Thermal oil (180 °C, 3 bar, 12 m³/h) enters and leaves a heated plate inside a vacuum press. Design the connection that leads it out through the case floor. No oil joint that can be undone may lie in the vacuum.

All depths are from the plate's underside. The plate is of weldable steel, with a 38 mm oil hole round which a seat 8 mm deep can be cut. Between 30 and 60 mm the floor leaves a 70 mm passage. The connection moves up to 2.3 mm sideways in it, and lifts out through it with the plate.

A bellows collar screws on from below: thread M52 × 2 from 197 to 214 mm, then a 55.2 mm bore with a 54 × 3 mm O-ring at 182 mm, which seals the vacuum. At 216 mm the oil pipe's flange presses up a 52 × 40 mm gasket.

Two a press, 120 a year.

One piece of steel runs from the plate to below the bellows. Its upper end is welded into the plate, and its lower end, in the open air, is its only oil joint that comes apart.

It is turned from thick-walled S355 tube, which welds well to the plate, and is 224 mm long: 8 mm in the seat and 216 mm below. The outside is 55 mm and has no collar, so it keeps 7.5 mm all round in the floor's passage and lifts out with the plate. Through the 40 mm bore the oil runs at 2.7 m/s.

The lowest 20 mm carry the M52 × 2 thread. It is smaller than the O-ring's 54 mm, so the ring passes it untouched. A cone then opens it onto the smooth 55 mm land where it seals.

The flat end face takes the gasket. Oil pressure stresses the wall under the thread by only 0.3 × 20 / 4.8 = 1.3 MPa.

CAD program (CadQuery, mm):

```python
"""Oil nozzle. Its lower end, z = 0, seals on the gasket; the plate's underside is at z = 216. Above the thread's run-out, a cone leads the collar's O-ring on."""

import cadquery as cq

WORK_Z = 950  # top of the heated plate, above the ground
PLATE_T = 60
PLATE_UNDER = WORK_Z - PLATE_T
NOZZLE_SEAT = 8
NOZZLE_D, NOZZLE_BORE, NOZZLE_UNDER, NOZZLE_THREAD = 55, 40, 674, (52, 2, 20)  # it lifts out through the floor with the plate; thread, pitch, length


r, bore, top, (thread, pitch, length) = NOZZLE_D / 2, NOZZLE_BORE / 2, PLATE_UNDER + NOZZLE_SEAT - NOZZLE_UNDER, NOZZLE_THREAD

result = (
    cq.Workplane("XZ")
    .polyline([(bore, 0), (thread / 2 - 1, 0), (thread / 2, 1), (thread / 2, length + 2 * pitch), (r, length + 2 * pitch + 4), (r, top), (bore, top)])
    .close()
    .revolve(360, (0, 0, 0), (0, 1, 0))
)
```
